Beside a treadmill's belt the user needs a firm, non-slip strip to stand on. There is one on each side, 40,000 a year, and the same part should fit both.

Positions are taken from the line of three fixed buttons on the board:
- The buttons are 95, 595 and 1,095 mm from the strip's rear end. Each has a 16 mm stem and a 30 mm head; the head's underside is 2.3 mm and its top 4.4 mm above the board.
- The belt's edge is 49 mm inward.
- The board's edge is 36 mm outward. The board is 18 mm thick, and its raw edge should be hidden.
- A plastic cap and a hood close the ends, 1,158 mm apart, and keep the strip from sliding.
- A 125 kg user stands on one shoe, 1,230 N on about 250 x 90 mm.
- Sweat, shoes and cleaning agents.

One section serves the whole length, so I extrude it in PVC and saw it. A moulding this long would need a huge tool, and a slot along the middle lets one rail turn round for the other side.

The rail is 90 mm wide and 10 mm high, with 2 mm walls. A slot under its middle slides over the buttons with 0.4 mm of play at each side, and its 2 mm lips pass below their heads. No screw shows. Eleven ribs, 1.5 mm high, give grip. The outer wall runs down 27 mm and covers the board's edge.

Webs carry the top on the board. The widest gap is the slot, 30.8 mm. Under one shoe the top sees about 10 MPa there, low for PVC; a hard heel alone should be tried.

A rail that filled the 1,158 mm would have no room to grow, but 20 degrees of warming adds about 1.6 mm. So it is sawn to 1,155.5 mm, give or take 0.5 mm, which leaves 2 to 3 mm between cap and hood.

CAD program (FreeCAD, mm):

```python
"""Foot rail."""

import FreeCAD as App
import Part
from FreeCAD import Vector

SIDES = (1, -1)  # outer and inner side of the slot

RAIL_LENGTH = 1155.5  # sawn to +/- 0.5; cap and hood are 1158 apart, which leaves room to grow
RAIL_WIDTH = 90
RAIL_H = 10
RAIL_SKIRT = 27
RAIL_WALL = 2
RIBS, RIB_PITCH, RIB_H = 11, 6, 1.5
WASHER_D = 30
WASHER_STEM = 16

# The outer edge is at +y; the slot in the middle slides over the buttons, here named washers.
half, top, t, slot, lip = RAIL_WIDTH / 2, RAIL_H - RIB_H, RAIL_WALL, WASHER_D / 2 + 0.4, WASHER_STEM / 2 + 0.4


def extrude_section(points):
    pts = [Vector(-RAIL_LENGTH / 2, y, z) for y, z in points]
    return Part.Face(Part.makePolygon(pts + pts[:1])).extrude(Vector(RAIL_LENGTH, 0, 0))


corners = [(-half, 0, 0), (-half + t, 0, 0), (-half + t, top - t, 3), (half - t, top - t, 6), (half - t, t - RAIL_SKIRT, 1), (half - 7, t - RAIL_SKIRT, 0),
           (half - 7, -RAIL_SKIRT, 0), (half, -RAIL_SKIRT, 3), (half, top, 8), (-half, top, 5)]
rail = extrude_section([c[:2] for c in corners])
for y, z, r in corners:
    if r:
        corner = Vector(0, y, z)
        edge = min(rail.Edges, key=lambda e: e.CenterOfMass.distanceToPoint(corner))
        rail = rail.makeFillet(r, [edge])

parts = []
for s in SIDES:
    hook = [(s * y, z) for y, z in [(lip, 0), (slot + t, 0), (slot + t, top), (slot, top), (slot, t), (lip, t)]]
    parts.append(extrude_section(hook))

parts.append(Part.makeBox(RAIL_LENGTH, t, top, Vector(-RAIL_LENGTH / 2, 30, 0)))

for i in range(RIBS):
    y = -1 + (i - (RIBS - 1) / 2) * RIB_PITCH
    parts.append(Part.makeBox(RAIL_LENGTH, RIB_PITCH / 2, RIB_H, Vector(-RAIL_LENGTH / 2, y - RIB_PITCH / 4, top)))

result = rail.multiFuse(parts).removeSplitter()
Part.show(result)
```
